The first wheel after a servo's motor has to start, stop and reverse many times a second, so its inertia counts. The motor's brass pinion has 14 teeth of module 0.3, 20° and shift +0.3, at 9.6 mm centres, and turns at about 21,000 rpm. The wheel should reduce that by about 3.6.

With the wheel's underside at z = 0, the pinion's teeth run from z = -0.4 to 1.2. A fixed deck lies at z = -0.2, and other gears turn from z = 1.25 upward. A fixed shoulder limits the radius to 8.0 mm. The wheel is joined for good to a bronze pinion, whose knurled spigot is 3.54 mm over the crests, comes from above and reaches z = -0.15. The worst torque on the wheel is 0.044 N m, for seconds. It runs in grease. Yearly need: 5,000.

Low inertia and a small load both point to aluminium. At 7.5 mm pitch radius, 0.044 N m is only 6 N, and with a 1 mm face the roots see about 60 MPa. I use 7075-T6, turned from bar, hobbed and then hard-anodised, so the teeth wear well against the brass pinion.

Fifty teeth give a reduction of 3.57. A shift of -0.3 balances the pinion's and keeps the centres at 9.6 mm. The tips are 15.4 mm across, which leaves about 0.3 mm to the shoulder. The 1 mm face lies wholly within the pinion's teeth and clears the gears above by 0.25 mm. The teeth are thinned by 0.06 mm; at this fast stage that hardly shows at the output.

The bore is 3.5 mm, 0.04 mm under the spigot's crests, with a chamfer on the upper side where the spigot enters. It is masked during anodising, so the press fit keeps its reamed size.

The part in FreeCAD (millimetres):

```python
"""First wheel."""

import FreeCAD as App
import Part
from FreeCAD import Vector
from math import acos, cos, pi, radians, sin, tan

LEAD_IN = 0.15  # chamfer at the bore's upper mouth


class Teeth:
    """Involute teeth."""

    def __init__(self, module, count, shift, pressure_angle=20, backlash=0.02):
        self.module = module
        self.count = count
        self.shift = shift
        self.pressure_angle = pressure_angle
        self.backlash = backlash

    @property
    def pitch_d(self):
        return self.module * self.count

    @property
    def tip_d(self):
        return self.module * (self.count + 2 + 2 * self.shift)

    @property
    def root_d(self):
        return self.module * (self.count - 2.5 + 2 * self.shift)


FIRST_WHEEL = Teeth(0.3, 50, -0.3, backlash=0.06)
FIRST_WHEEL_FACE = 1
FIRST_SEAT_D = 3.5


def polar(radius, angle):
    """The point at a radius and an angle in radians."""
    return Vector(radius * cos(angle), radius * sin(angle), 0)


def tooth_outline(teeth):
    """A toothed face with one tooth on +X."""
    alpha = radians(teeth.pressure_angle)
    tip, root, base = teeth.tip_d / 2, teeth.root_d / 2, teeth.pitch_d / 2 * cos(alpha)
    thickness = teeth.module * (pi / 2 + 2 * teeth.shift * tan(alpha)) - teeth.backlash

    def half_angle(radius):
        roll = acos(min(base / radius, 1))
        return thickness / teeth.pitch_d + tan(alpha) - alpha - tan(roll) + roll

    foot, pitch = max(root, base), 2 * pi / teeth.count
    flank = (foot, (foot + tip) / 2, tip)
    edges = []
    for k in range(teeth.count):
        middle = k * pitch
        rising = [polar(r, middle - half_angle(r)) for r in flank]
        falling = [polar(r, middle + half_angle(r)) for r in reversed(flank)]
        if foot > root:
            edges.append(Part.LineSegment(polar(root, middle - half_angle(root)), rising[0]).toShape())
        edges.append(Part.Arc(*rising).toShape())
        edges.append(Part.Arc(rising[-1], polar(tip, middle), falling[0]).toShape())
        edges.append(Part.Arc(*falling).toShape())
        if foot > root:
            edges.append(Part.LineSegment(falling[-1], polar(root, middle + half_angle(root))).toShape())
        edges.append(Part.Arc(*[polar(root, middle + a) for a in (half_angle(root), pitch / 2, pitch - half_angle(root))]).toShape())
    return Part.Face(Part.Wire(edges))


def lead_in(bore, z=0, way=1):
    """The chamfer at the mouth of a bore that opens at z and runs that way along Z."""
    return Part.makeCone(bore / 2 + LEAD_IN, bore / 2, LEAD_IN, Vector(0, 0, z), Vector(0, 0, way))


teeth = FIRST_WHEEL
face = FIRST_WHEEL_FACE
seat_d = FIRST_SEAT_D

wheel = tooth_outline(teeth).extrude(Vector(0, 0, face))
wheel = wheel.cut(Part.makeCylinder(seat_d / 2, face))
wheel = wheel.cut(lead_in(seat_d, face, -1))

result = wheel
Part.show(result)
```
